Design the soft inner socket of an above-knee prosthesis. It lies between the wearer's thigh and a stiff open frame, and must hold suction. 1,000 a year, each for one limb.

Datum: floor under the knee centre; x forward, y outward, z up. The scanned limb gives the inside, from z = 617 up to a trim line between 831 and 911. The frame lies close outside, but has a hollow ridge up to 5.5 mm deep down each side.

Seven nuts with 6 mm barrels, 7.4 mm long, and 12 mm flanges, 1.2 mm thick, pass through the wall and bear on the frame: on the outer ridge (bearing 95°) at z = 689, 747, 806 and 873, on the inner one (−85°) at 689, 739 and 790. No air may pass them. An air valve with a 30 mm neck sits at (42.5, −50, 636.5), its axis bearing −60° and pointing 27° down. That point is the middle of the valve's outer face. The valve's 40 mm nut clamps the wall against a flat of the frame 9 mm in from there, ends 14 mm in, and must not press on the limb.

The wall has to follow one limb exactly, seal on skin and stay soft at the edge. Silicone cast under vacuum on the plaster model does all three, and no lasting tool would pay for a single piece. The wall is 2.2 mm thick. At the trim line it rolls outward by 4 to 11 mm, so no cut edge meets the thigh.

Round each nut a pad of silicone, 15 mm across at its base, fills the frame's ridge, which would otherwise leave the wall unsupported there. The holes are 5 mm for the 6 mm barrels, so the silicone is stretched round them and seals. With barrels of 7.4 mm, barrel and flange would reach 8.6 mm in from the frame, but the wall's inside lies at 7.7 mm, and so each flange would stand 0.9 mm into the thigh. Each hole therefore has a recess 12.5 mm across and 1 mm deep on the inside, formed by a disc on the plaster model, and the nuts' designer is asked for barrels of 6.4 mm. The flanges then end 7.6 mm in, 0.1 mm short of the limb, and squeeze the silicone by 0.3 mm. The screws must be 10 mm long instead of 12, whose tips would stand 0.7 mm out of the shorter nuts.

At the valve the outside is flat to match the frame. Inside, a round recess of 40.4 mm takes the nut, and leaves about 2.2 mm of silicone under it to be squeezed as a gasket. The valve's hole is 30 mm. All holes are cut after casting, which keeps the mould simple.

At the given point the valve would press on the thigh: it ends 14 mm in, but the scanned limb begins about 7.5 mm in. That would put the nut's rim 3 to 4 mm inside the limb and the valve's middle about 6.5 mm. So the valve and its recess sit 7 mm further out along the valve's axis, with the middle of its face at (45.6, −55.4, 633.3). It then ends about 0.5 mm short of the limb in the middle, and 3 to 4 mm short at the nut's rim. A pad of silicone, 43.5 mm across at its flat, fills the space out to the frame. The frame's designer is asked to move the frame's flat and its hole for the valve 7 mm out too, and to bow the frame out round this pad.

The part in CadQuery (millimetres):

```python
"""Inner socket."""

from math import cos, hypot, radians, sin, tan
import cadquery as cq

SOCKET = [(614.5, -30, 40.5, -34, 33, 2), (618, -34.5, 46.5, -39.5, 36.5, 2), (622, -37, 52, -43, 38.5, 2), (631, -39.5, 61, -49, 41, 2), (648, -44, 69, -57, 45, 2), (665, -48, 71, -63, 47.5, 2),
          (700, -56, 72, -67, 51, 2), (750, -65, 73, -71, 57, 2), (800, -76, 74, -79, 64, 2), (835, -85, 75, -88, 68, 2), (870, -89, 77, -92, 71.5, 2), (945, -94, 81, -97, 78, 2)]
FRAME_PLIES = [("nylon stockinette", 0.8), ("carbon braid at 45 degrees", 0.8), ("carbon tape, along the struts and round cup and wing", 1.6), ("carbon braid at 45 degrees", 0.8)]  # from the inside
FRAME_WALL = sum(thick for _, thick in FRAME_PLIES)
LINER_WALL = 2.2
LEVEL_Z = 760  # above this the walls rise to the brim's wave
BRIM = [(-180, 835, 26, 11), (-165, 845, 24, 10), (-148, 866, 14, 7), (-132, 869, 12, 6), (-117, 860, 14, 6), (-103, 845, 16, 7), (-90, 835, 19, 7), (-75, 832, 21, 7),
        (-57, 838, 19, 8), (-43, 847, 17, 9), (-20, 859, 17, 8), (0, 869, 18, 8), (20, 877, 16, 7), (45, 889, 15, 5), (63, 904, 16, 5), (82, 911, 16, 5),
        (103, 898, 23, 4), (120, 872, 30, 5), (135, 845, 28, 6), (150, 832, 26, 8), (165, 831, 26, 9)]
LIP = [(0, 0), (0.45, 0.07), (0.7, 0.3), (0.92, 0.58), (1, 0.8), (0.85, 0.97), (0.5, 0.98), (0.1, 0.76), (-0.17, 0.4)]  # the rolled section, as shares of flare and height
RIDGE_H = 5.5
RIDGES = {1: 95, -1: -85}  # strut: angle
STRUT_SCREWS = [(-1, 790), (-1, 739), (-1, 689), (1, 873), (1, 806), (1, 747), (1, 689)]  # strut, z
VALVE_AT, VALVE_WAY = (42.5, -50, 636.5), (-60, -27)  # middle of its face; bearing and pitch of its axis
VALVE_OUT = 7  # it sits so far out from there along its axis, so that it doesn't press on the limb
VALVE_D = 41
VALVE_HEAD = 5
VALVE_DEEP = 14
VALVE_NECK = 30
VALVE_WEB, VALVE_SQUEEZE, VALVE_BLEND = -VALVE_HEAD - FRAME_WALL, 0.4, 18  # the nut clamps silicone and frame under the head; the pad behind the frame's flat widens inward at this angle
VALVE_NUT_Z = VALVE_WEB - LINER_WALL + VALVE_SQUEEZE
NUT_BARREL = 6
NUT_FLANGE = 12
NUT_PAD = 15
NUT_SINK = (12.5, 1)  # recess for each nut's flange: diameter and depth


def smooth(rows, t):
    """The rest of the row at t, on curves that pass through the given rows and never overshoot them."""
    k = min(max(sum(row[0] <= t for row in rows) - 1, 0), len(rows) - 2)
    step = rows[k + 1][0] - rows[k][0]
    s, values = (t - rows[k][0]) / step, []
    for c in range(1, len(rows[0])):
        before, rate, after = ((rows[i + 1][c] - rows[i][c]) / (rows[i + 1][0] - rows[i][0]) for i in (max(k - 1, 0), k, min(k + 1, len(rows) - 2)))
        p, q = (2 * rate * other / (rate + other) if rate * other > 0 else 0 for other in (before, after))
        values.append(rows[k][c] + (rows[k + 1][c] - rows[k][c]) * s * s * (3 - 2 * s) + step * s * (1 - s) * (p * (1 - s) - q * s))
    return values


def steps(start, end, count):
    return [start + (end - start) * k / count for k in range(count + 1)]


def heading(angle, pitch=0):
    return cq.Vector(cos(radians(angle)) * cos(radians(pitch)), sin(radians(angle)) * cos(radians(pitch)), sin(radians(pitch)))


def skin(rows, angle, z, out=0):
    """The point of a lofted skin at that angle and height, moved out by a wall's thickness."""
    c, s = cos(radians(angle)), sin(radians(angle))

    def at(height):
        x0, x1, y0, y1, n = smooth(rows, height)
        r = (abs(2 * c / (x1 - x0)) ** n + abs(2 * s / (y1 - y0)) ** n) ** (-1 / n)
        return (x0 + x1) / 2 + r * c, (y0 + y1) / 2 + r * s

    (x, y), below, above = at(z), at(z - 2), at(z + 2)
    out *= hypot(1, ((above[0] - below[0]) * c + (above[1] - below[1]) * s) / 4)
    return cq.Vector(x + out * c, y + out * s, z)


def on_skin(rows, angle, z, out=0):
    """The plane that touches a skin there, z pointing outward."""
    across, up = skin(rows, angle + 1, z) - skin(rows, angle - 1, z), skin(rows, angle, z + 1) - skin(rows, angle, z - 1)
    normal = across.cross(up).normalized()
    return cq.Plane(skin(rows, angle, z) + normal * out, across, normal)


def hoop(point, count=72):
    """A closed curve through point(angle), starting behind the outer side."""
    points = [point(a) for a in steps(-213, 147, count)[:-1]]
    return cq.Wire.assembleEdges([cq.Edge.makeSpline(points, periodic=True, parameters=list(range(count + 1)))])


def lofted(*runs):
    """A solid through runs of sections, each run one smooth face; the first and the last section are flat and close it."""
    faces = [face for run in runs for face in cq.Solid.makeLoft(run).Faces() if face.geomType() != "PLANE"]
    ends = [cq.Face.makeFromWires(wire) for wire in (runs[0][0], runs[-1][-1])]
    return cq.Solid.makeSolid(cq.Shell.makeShell([ends[0], *faces, ends[1]])).fix()


def turned(plane, profile):
    """A lathe profile of (r, z), turned about the plane's normal."""
    body = cq.Workplane("XZ").polyline(profile).close().revolve(360, (0, 0, 0), (0, 1, 0))
    return body.val().moved(cq.Location(plane))


POINT = 0.3  # a 118 degree drill's point, in diameters


def hole(at, along, d, depth):
    """A drilled hole; depth counts to the end of its full diameter."""
    return turned(cq.Plane(at, None, along), [(0, -1), (d / 2, -1), (d / 2, depth), (0, depth + POINT * d)])


def brim(angle):
    """z of the brim's underside, its height and its flare."""
    return smooth([(a + turn, *rest) for turn in (-360, 0, 360) for a, *rest in BRIM], angle)


def socket_wall(point, bottom):
    """Sections of a wall of the socket, from its floor up to the brim; point takes angle and z."""
    level = [z for z in (617, 619, 622, 626, 632, 640, 650, 661, 673, 686, 701, 719, 739) if z > bottom + 1]
    return ([hoop(lambda a: point(a, z)) for z in (bottom, *level)]
            + [hoop(lambda a: point(a, LEVEL_Z + share * (brim(a)[0] - LEVEL_Z))) for share in (*steps(0, 0.84, 6), 0.92, 0.97, 1)])


def lip_hoop(out, up):
    return hoop(lambda a: skin(SOCKET, a, brim(a)[0] + up * brim(a)[1], out * brim(a)[2]))


def valve_plane():
    """On the valve's face, z pointing outward, y up."""
    way = heading(*VALVE_WAY)
    return cq.Plane(cq.Vector(*VALVE_AT) + way * VALVE_OUT, heading(VALVE_WAY[0] + 90), way)


def liner_runs():
    """The outside and the inside of the inner socket, each from its floor to the lip's widest line."""
    outside, inside = (socket_wall(lambda a, z: skin(SOCKET, a, z, -wall), SOCKET[0][0] + wall) for wall in (0, LINER_WALL))
    lip = [lip_hoop(*p) for p in LIP[1:]]
    return (outside, [outside[-1], *lip[:4]]), (inside, [inside[-1], *lip[:5:-1]], lip[6:2:-1])


def valve_pad():
    """It fills the space between the wall and the frame's flat."""
    r, top, foot = VALVE_D / 2 + 1.25, VALVE_WEB - 0.02, -VALVE_DEEP - 8
    cone = turned(valve_plane(), [(0, foot), (r + (top - foot) * tan(radians(VALVE_BLEND)), foot), (r, top), (0, top)])
    return cone.cut(lofted(socket_wall(lambda a, z: skin(SOCKET, a, z, -LINER_WALL / 2), SOCKET[0][0] + LINER_WALL / 2)[:12]))


STRUT_PLANES = [on_skin(SOCKET, RIDGES[side], z, RIDGE_H) for side, z in STRUT_SCREWS]  # on the frame's inside
VALVE_AXIS = valve_plane().toWorldCoords((0, 0, -VALVE_HEAD)), valve_plane().zDir * -1
LINER_HOLES = [hole(plane.origin, plane.zDir * -1, NUT_BARREL - 1, RIDGE_H + LINER_WALL + 2) for plane in STRUT_PLANES] + [hole(*VALVE_AXIS, VALVE_NECK, VALVE_DEEP - VALVE_HEAD + 1)]


def nut_pads():
    """They fill the ridges round the nuts."""
    return [turned(plane, [(0, -RIDGE_H - 1.3), (NUT_PAD / 2, -RIDGE_H - 1.3), (NUT_FLANGE / 2 - 1, -0.25), (0, -0.25)]) for plane in STRUT_PLANES]


def nut_recesses():
    """In them the nuts' flanges lie flush with the inner socket's inside."""
    (wide, deep), inside = NUT_SINK, -RIDGE_H - LINER_WALL
    return [cq.Workplane(plane).workplane(offset=inside - 3).circle(wide / 2).extrude(3 + deep) for plane in STRUT_PLANES]


def valve_recess():
    """In it the valve's nut lies clear of the limb."""
    foot = -VALVE_DEEP - 8
    return cq.Workplane(valve_plane()).workplane(offset=foot).circle((VALVE_D - 0.6) / 2).extrude(VALVE_NUT_Z - VALVE_SQUEEZE - foot)


def liner_blank():
    outside, inside = liner_runs()
    liner = cq.Workplane(obj=lofted(*outside, *(run[::-1] for run in inside[::-1])))
    liner = liner.union(valve_pad()).cut(valve_recess())
    for pad in nut_pads():
        liner = liner.union(pad)
    for recess in nut_recesses():
        liner = liner.cut(recess)
    return liner


liner = liner_blank()
for drilled in LINER_HOLES:
    liner = liner.cut(drilled)

result = liner
```
